- Insulates the edge of a coil's flange where an earthed core leg passes close by. One goes on each side of both flanges.
- Along the coil's axis, from its centre: flange's outer face at 18.65 mm, core yoke at 19.05 mm.
- Across the axis, from the centre: wrapped coil side at 23.5 mm, wrapped flange rim at 24.8 mm, core leg at 25.4 mm.
- The leg is 26 mm thick, centred on the coil.
- Terminal pockets stand on one flange's outer face and reach 17.95 mm from the centre. The core's bore ends at about 13 mm. Keep clear of both; all four pieces are to be identical.
- Steel sheets with sharp edges slide past along the axis after your part is on.
- The coil must keep some end play between the yokes, or the core's joints stay open.
- Coil at about 105 °C, varnish baked at 110 °C.
- 400,000 a year.

There is only 0.4 mm between flange and yoke at each end, so thickness comes first. Polyester film tape of 0.2 mm at both ends leaves the coil 0.4 mm of play. At 0.4 mm thick it would leave none.

Each piece is a plain die-cut rectangle, about 24 x 37 mm, creased round the flange's edge as it is stuck down. One shape serves all four places.

The 37 mm width covers the 26 mm leg and 5.5 mm beyond it on each side, which lengthens the surface path round the tape. On the flange's face the tape ends 18.05 mm from the centre, just clear of the terminal pockets and 5 mm from the bore, clear of the sheets that enter there.

From the rim it runs at a slant to the coil's side and lies flat there for its last 4 mm. It stops 2 mm short of the coil's middle, so opposite pieces don't overlap. At the rim it stays 0.25 mm clear of the passing sheets.

The model, in FreeCAD:

```python
"""Window tape. Covers a flange's edge where it passes the core's outer leg."""

import FreeCAD as App
import Part
from FreeCAD import Vector

TONGUE = 25.4
LEG = TONGUE / 2  # also the yoke's and the window's width
WINDOW_L = 1.5 * TONGUE
BOBBIN_L = WINDOW_L - 0.8
TONGUE_PLAY = 0.4
TUBE_WALL = 1.1
BORE_W = TONGUE + TONGUE_PLAY
TUBE_W = BORE_W + 2 * TUBE_WALL
INNER_BUILD, OUTER_BUILD, BARRIER_T, SECONDARY_BUILD, COVER_T = 3.1, 2, 0.3, 3.6, 0.2
OVER_PRIMARY = INNER_BUILD + OUTER_BUILD
OVER_BARRIER = OVER_PRIMARY + BARRIER_T
OVER_COIL = OVER_BARRIER + SECONDARY_BUILD
OVER_COVER = OVER_COIL + COVER_T
WRAP_T = 0.3
TAPE_T = 0.2
WINDOW_TAPE_H, WINDOW_TAPE_LAP, WINDOW_TAPE_PLAY = 37, 7, 0.25
WINDOW_TAPE_LANDS, WINDOW_TAPE_ENDS = 6, 2  # from the coil's middle
WRAP_W = TUBE_W + 2 * (OVER_COVER + WRAP_T)
TAPE_Y = (BOBBIN_L + TAPE_T) / 2
TAPE_X = TONGUE / 2 + LEG - WINDOW_TAPE_PLAY - TAPE_T / 2
WINDOW_PATH = [(TAPE_X - WINDOW_TAPE_LAP, -TAPE_Y), (TAPE_X, -TAPE_Y),
               ((WRAP_W + TAPE_T) / 2, -WINDOW_TAPE_LANDS), ((WRAP_W + TAPE_T) / 2, -WINDOW_TAPE_ENDS)]
path = WINDOW_PATH
thickness = TAPE_T
radius = TAPE_T
width = WINDOW_TAPE_H


def tape_side(offset):
    """Edges of the rounded path, moved to its left by offset, with their first and last points."""
    points = [Vector(x, y, -width / 2) for x, y in path]
    along = [(b - a).normalize() for a, b in zip(points, points[1:])]
    left = [Vector(-d.y, d.x, 0) for d in along]
    r = radius + thickness / 2  # of the tape's middle

    first = start = points[0] + left[0] * offset
    edges = []
    for i in range(1, len(points) - 1):
        corner, u, v = points[i], along[i - 1], along[i]
        setback = r * (v - u).Length / (u + v).Length
        inward = (v - u).normalize()
        to_centre = 2 * r / (u + v).Length
        middle = corner + inward * (to_centre - r) + (left[i - 1] + left[i]).normalize() * offset
        arc_start = corner - u * setback + left[i - 1] * offset
        arc_end = corner + v * setback + left[i] * offset
        edges.append(Part.makeLine(start, arc_start))
        edges.append(Part.Arc(arc_start, middle, arc_end).toShape())
        start = arc_end
    last = points[-1] + left[-1] * offset
    edges.append(Part.makeLine(start, last))
    return edges, first, last


left_edges, left_first, left_last = tape_side(thickness / 2)
right_edges, right_first, right_last = tape_side(-thickness / 2)
outline = Part.Wire(left_edges + [Part.makeLine(left_last, right_last)]
                    + right_edges[::-1] + [Part.makeLine(right_first, left_first)])
strip = Part.Face(outline).extrude(Vector(0, 0, width))

result = strip
Part.show(result)
```
